- Houses the switches and charge socket at the back of a small robot.
- Datum: middle of the robot's rear wall at its foot; x backward, z up. The wall's top is at z 60.
- The wall has M3 threads at y ±45, z 30 and 50, and 5.3 mm peg holes, 4 deep, at z 40; the one at y 45 is 1 mm longer along y. Leads come through a 64 × 32 mm window centred on z 32.
- To be fitted, facing the rear: a 16 mm stop switch, 22 mm deep, whose button stands out 13 mm; a clip-in rocker, 12.7 × 19 mm, 17 mm deep, for a 3 mm panel; an 8 mm charge socket, 13 mm deep.
- Brackets on both sides, from y ±70 outward, reach back to x 50. The button must stay ahead of that, so that a wall can't press it.
- Someone may hit the button with 40 N.
- Indoors; five a year.

Depth is the first thing to settle. The stop switch needs 22 mm and its leads need room to bend. The button stands out 13 mm and must stay short of x 50. At 33 mm deep, the pod leaves 11 mm for the leads, and the button ends at x 46.

I print it in PETG on its rear panel. The panel's layers then lie flat, and a push on the button bends it along them. For 40 N on a 40 mm wide strip, less the switch hole, over 44 mm of height, I get about 12 MPa.

The panel is 3 mm, as the rocker's clips want. The front is open to the window. Two columns run from panel to wall round the long M3 screws, so tightening them doesn't bow the panel. Pegs between the screws locate the pod. Its top is level with the wall's, and has a slot, a post and two low bosses with M3 holes.

CAD program (build123d, mm):

```python
"""Rear pod. x runs back from the robot's rear wall; z = 0 is the wall's foot."""

from build123d import *

M3_HOLE = 3.5
LEAD_IN = 0.5
PLAY = 0.2  # a side, between a print and what goes into it
PEG_D = 5
PEG_L = 3
WALL_T = 3
TIER_H = 60
END_HOLE_ZS = (30, 50)
POD_L, POD_DECK_W, POD_W, POD_R = 33, 100, 116, 8
POD_FLOOR_Z, POD_COLUMN_D, POD_SCREW_Y = 10, 11, 45
POD_POST_Y, POD_POST_PITCH, POD_POST_D, POD_POST_H = 16, 10.5, 8, 13
POD_BOSS_Y, POD_BOSS_PITCH, POD_BOSS_D, POD_BOSS_H = -15.5, 20, 9, 3
POD_SLOT_Y, POD_SLOT = -35.5, (20, 10)
POD_STUD_Y, POD_STUD_Z, POD_STUD_D, POD_STUD_L = 25.5, 47, 8, 7
PANEL_Z, STOP_Y, JACK_Y, ROCKER_Y = 28, -16, 12, 30
ROCKER_BODY = (12.7, 19)
JACK_D = 8
STOP_D = 16
UP = (0, 0, 1)
FRONT = (-1, 0, 0)
REAR = (1, 0, 0)
RIGHT = (0, 1, 0)
ON_BASE = (Align.CENTER, Align.CENTER, Align.MIN)
HANGING = (Align.CENTER, Align.CENTER, Align.MAX)


def seat(at, way):
    """A place on a face whose z axis points out of it."""
    return Plane(origin=at, x_dir=RIGHT if way in (FRONT, REAR) else REAR, z_dir=way).location


def seats(points, z, way=UP):
    return [seat((x, y, z), way) for x, y in points]


def bore(places, d, depth):
    with Locations(*places):
        Cylinder(d / 2, depth, align=HANGING, mode=Mode.SUBTRACT)


def boss(places, d, height):
    with Locations(*places):
        Cylinder(d / 2, height, align=ON_BASE)


def pegs(places, length=PEG_L):
    boss(places, PEG_D, length - LEAD_IN)
    with Locations(*[place * Pos(Z=length - LEAD_IN) for place in places]):
        Cone(PEG_D / 2, PEG_D / 2 - LEAD_IN, LEAD_IN, align=ON_BASE)


def end_plane(x):
    """Sketch x and y are the body's y and z; it faces the rear."""
    return Plane.YZ.offset(x)


POD_SCREWS = [(y, z) for y in (-POD_SCREW_Y, POD_SCREW_Y) for z in END_HOLE_ZS]
POD_PEGS = [(y, sum(END_HOLE_ZS) / 2) for y in (-POD_SCREW_Y, POD_SCREW_Y)]


def end_seats(points, x, way):
    return [seat((x, y, z), way) for y, z in points]


roof, back, middle = TIER_H - WALL_T, POD_L - WALL_T, POD_L / 2
with BuildPart() as pod:
    with BuildSketch(Plane.YZ):
        with Locations((0, (POD_FLOOR_Z + roof) / 2)):
            RectangleRounded(POD_W, roof - POD_FLOOR_Z, POD_R)
        with Locations((0, roof)):
            Rectangle(POD_DECK_W, 2 * WALL_T)
    extrude(amount=POD_L)
    with BuildSketch(Plane.YZ):
        with Locations((0, (POD_FLOOR_Z + roof) / 2)):
            RectangleRounded(POD_W - 2 * WALL_T, roof - POD_FLOOR_Z - 2 * WALL_T, POD_R - WALL_T)
        with Locations((0, roof - WALL_T)):
            Rectangle(POD_DECK_W - 2 * WALL_T, 2 * WALL_T)
        with Locations(*[(y, TIER_H) for y, _ in POD_PEGS]):  # two columns carry the screws from the panel to the wall
            SlotCenterToCenter(2 * (TIER_H - END_HOLE_ZS[0]), POD_COLUMN_D, rotation=90, mode=Mode.SUBTRACT)
    extrude(amount=back, mode=Mode.SUBTRACT)
    bore(end_seats(POD_SCREWS, POD_L, REAR), M3_HOLE, POD_L)
    pegs(end_seats(POD_PEGS, 0, FRONT))
    studs = (-POD_STUD_Y, POD_STUD_Y)
    boss([seat((back, y, POD_STUD_Z), FRONT) for y in studs], POD_STUD_D, POD_STUD_L)
    bore([seat((back - POD_STUD_L, y, POD_STUD_Z), FRONT) for y in studs], M3_HOLE, POD_STUD_L)
    with BuildSketch(Plane.XY.offset(TIER_H)):
        with Locations((middle, POD_POST_Y)):
            SlotCenterToCenter(POD_POST_PITCH, POD_POST_D)
    extrude(amount=POD_POST_H)
    bore(seats([(middle + way * POD_POST_PITCH / 2, POD_POST_Y) for way in (-1, 1)], TIER_H + POD_POST_H), M3_HOLE, POD_POST_H + WALL_T)
    low_bosses = [(middle + way * POD_BOSS_PITCH / 2, POD_BOSS_Y) for way in (-1, 1)]
    boss(seats(low_bosses, TIER_H), POD_BOSS_D, POD_BOSS_H)
    bore(seats(low_bosses, TIER_H + POD_BOSS_H), M3_HOLE, POD_BOSS_H + WALL_T)
    with BuildSketch(Plane.XY.offset(TIER_H)):
        with Locations((middle, POD_SLOT_Y)):
            SlotOverall(*POD_SLOT)
    extrude(amount=-WALL_T, mode=Mode.SUBTRACT)
    with BuildSketch(end_plane(POD_L)):  # KCD1 rocker, 16 mm button and M8 socket
        with Locations((ROCKER_Y, PANEL_Z)):
            Rectangle(ROCKER_BODY[0] + 2 * PLAY, ROCKER_BODY[1] + 2 * PLAY)
        with Locations((STOP_Y, PANEL_Z)):
            Circle(STOP_D / 2 + PLAY)
        with Locations((JACK_Y, PANEL_Z)):
            Circle(JACK_D / 2 + PLAY)
    extrude(amount=-WALL_T, mode=Mode.SUBTRACT)

result = pod.part
```
